- Moves twelve pistons of a pipette together; 0.01 mm of difference is 0.13 µL.
- Datum: underside of the pistons' heads, on the row's centre; heights upward.
- Pistons: pitch 9 mm; heads 5.6 mm across and 1.5 mm thick; stems 2.6 mm; a collar on each stem at -1.6 mm. They must find their own centres in the cylinders, and go in from the front.
- Drive: one central steel shaft with a knurled end, 3.5 mm across, from 4.0 to 10.5 mm, fixed for good.
- Three spring strips, 0.15 mm thick, press the heads down. Each has two 1.6 mm holes at 5.8 mm, 9 mm either side of its middle; the middles are at -36, 0 and 36 mm.
- Room: 5.4 mm to front and back, from -2.4 to 12 mm, 58 mm to each side.
- Drag: about 1 N over all pistons.
- Steam; 5,000 a year.

Stiffness and a firm hold on the shaft matter most. I mould the bar in glass-filled PP over the shaft's knurl, which removes any play there.

Each head sits in a pocket 6.6 mm wide, open at the front. The 1.5 mm floor fits between head and collar, with a 2.8 mm slot for the stem. The slot leaves the piston 0.1 mm to each side to suit its cylinder.

The bar is 108 mm long. A 1.5 mm web along its front stands 9.5 mm high at the ends and 12 mm in the middle, where bending is greatest. With about 150 mm⁴ at a pocket and 5,000 MPa, half the drag bends an end by 0.5 × 49.5³ / (8 × 5,000 × 150) = 0.01 mm.

Six 1.5 mm pegs pass through the strips' holes and are heat-staked to 2.6 mm heads. These end 4.55 mm from the centre, inside the room in front.

The part in build123d (millimetres):

```python
"""Pushbar. Its heights count from the bar's underside, 1.5 mm below the brief's datum."""

from math import radians, tan
from build123d import *

WALL, DRAFT, PLAY = 1.5, 0.6, 0.1  # moulded wall, draft in degrees, clearance a side
LEAN = tan(radians(DRAFT))
CHANNELS, PITCH = 12, 9  # pitch 9 of 96-well plates and tip racks
LEAD = 0.8
OVERRUN = 0.5
CHANNEL_X = [(k - (CHANNELS - 1) / 2) * PITCH for k in range(CHANNELS)]
GRIP_Z = 119.5
BAY_H = 43.3
THREAD_L = 22.9
NUT_NOSE_L = 4.7
STOP_T = 1.2
SCREW_H = BAY_H + NUT_NOSE_L + OVERRUN * LEAD
STOP_H = SCREW_H - THREAD_L
SHAFT_CLIP = (3.2, 7, 0.6)
CLIP_GROOVE_W = 0.7
SHAFT_D, SHAFT_PLAY, SHAFT_END_D, SHAFT_TIP_D = 4, 0.01, 3.5, 2  # sliding fit H7/g6
SPRING_SEAT_Z = 99.2
SPRING_SEAT_T = 1
BAR_Z, BAR_HALF, BAR_FRONT, BAR_BACK, BAR_H, BAR_BOSS_D, BAR_BOSS_H, BAR_SOCKET = 48, 54, -3.8, 4.8, 9.5, 7.2, 12, 6.5
POCKET_W, POCKET_TOP, WEB_TOP = 6.6, 4.2, 5.6
STAKE_H, STAKE_D, STAKE_HEAD, CLIP_X = 7.3, 1.5, (2.6, 0.6), (-4 * PITCH, 0, 4 * PITCH)
LEAF_T = 0.15
PISTON_D = 2.6
SHAFT_Z = BAR_Z + BAR_BOSS_H - BAR_SOCKET
SHAFT_L, SHAFT_GROOVE = GRIP_Z + STOP_H - STOP_T - SHAFT_Z, SPRING_SEAT_Z + SPRING_SEAT_T + SHAFT_CLIP[2] - SHAFT_Z


def revolved(*points):
    """A solid about Z from its half section (radius, height)."""
    with BuildPart() as part:
        with BuildSketch(Plane.XZ):
            Polygon(*points, align=None)
        revolve(axis=Axis.Z)
    return part.part


def make_guide_shaft():
    r, end, root, low = (SHAFT_D - SHAFT_PLAY) / 2, SHAFT_END_D / 2, SHAFT_CLIP[0] / 2, SHAFT_GROOVE - CLIP_GROOVE_W
    return revolved((0, 0), (end - 0.3, 0), (end, 0.3), (end, BAR_SOCKET), (r, BAR_SOCKET), (r, low), (root, low), (root, SHAFT_GROOVE), (r, SHAFT_GROOVE),
                    (r, SHAFT_L - SHAFT_TIP_D), (SHAFT_TIP_D / 2, SHAFT_L), (0, SHAFT_L))


staked = True

depth, back = BAR_BACK - BAR_FRONT, BAR_BACK - WALL
face = Plane.XZ.offset(-BAR_FRONT)
head_d, head_t = STAKE_HEAD
with BuildPart() as part:
    with BuildSketch(Plane.YZ):
        Polygon((BAR_FRONT, depth * LEAN), (BAR_BACK, 0), (BAR_BACK, WEB_TOP - 0.1), (BAR_FRONT + WALL, WEB_TOP),
                (BAR_FRONT + WALL, BAR_H), (BAR_FRONT, BAR_H), align=None)
    extrude(amount=BAR_HALF, both=True)
    with BuildSketch(face):  # the web is deepest where the seals' drag bends the bar most
        Polygon((-5 * PITCH, BAR_H), (5 * PITCH, BAR_H), (1.5 * PITCH, BAR_BOSS_H), (-1.5 * PITCH, BAR_BOSS_H), align=None)
    extrude(amount=-WALL)
    with BuildSketch(Plane.XY.offset(WEB_TOP - 0.2)):
        Circle(BAR_BOSS_D / 2)
        Polygon((-BAR_BOSS_D / 2, 0), (-BAR_BOSS_D / 2 - 0.1, BAR_FRONT), (BAR_BOSS_D / 2 + 0.1, BAR_FRONT), (BAR_BOSS_D / 2, 0), align=None)
    extrude(amount=BAR_BOSS_H - WEB_TOP + 0.2)
    add(Pos(0, 0, SHAFT_Z - BAR_Z) * make_guide_shaft(), mode=Mode.SUBTRACT)  # moulded over the shaft's knurled end
    # Pockets that the pistons enter from the front
    with BuildSketch(face), Locations(*((x, (WALL + POCKET_TOP) / 2) for x in CHANNEL_X)):
        Rectangle(POCKET_W, POCKET_TOP - WALL + 0.1)
    extrude(amount=BAR_FRONT - back, taper=DRAFT, mode=Mode.SUBTRACT)
    with BuildSketch(), Locations(*((x, -3) for x in CHANNEL_X)):
        SlotCenterToCenter(6, PISTON_D + 2 * PLAY, rotation=90)
    extrude(amount=WALL + 0.5, mode=Mode.SUBTRACT)
    stakes = [(x + side * PITCH, STAKE_H) for x in CLIP_X for side in (-1, 1)]
    with BuildSketch(face), Locations(*stakes):
        Circle(STAKE_D / 2)
    extrude(amount=LEAF_T + (0 if staked else head_t * (head_d / STAKE_D) ** 2))
    if staked:
        with BuildSketch(face.offset(LEAF_T)), Locations(*stakes):
            Circle(head_d / 2)
        extrude(amount=head_t)

result = part.part
```
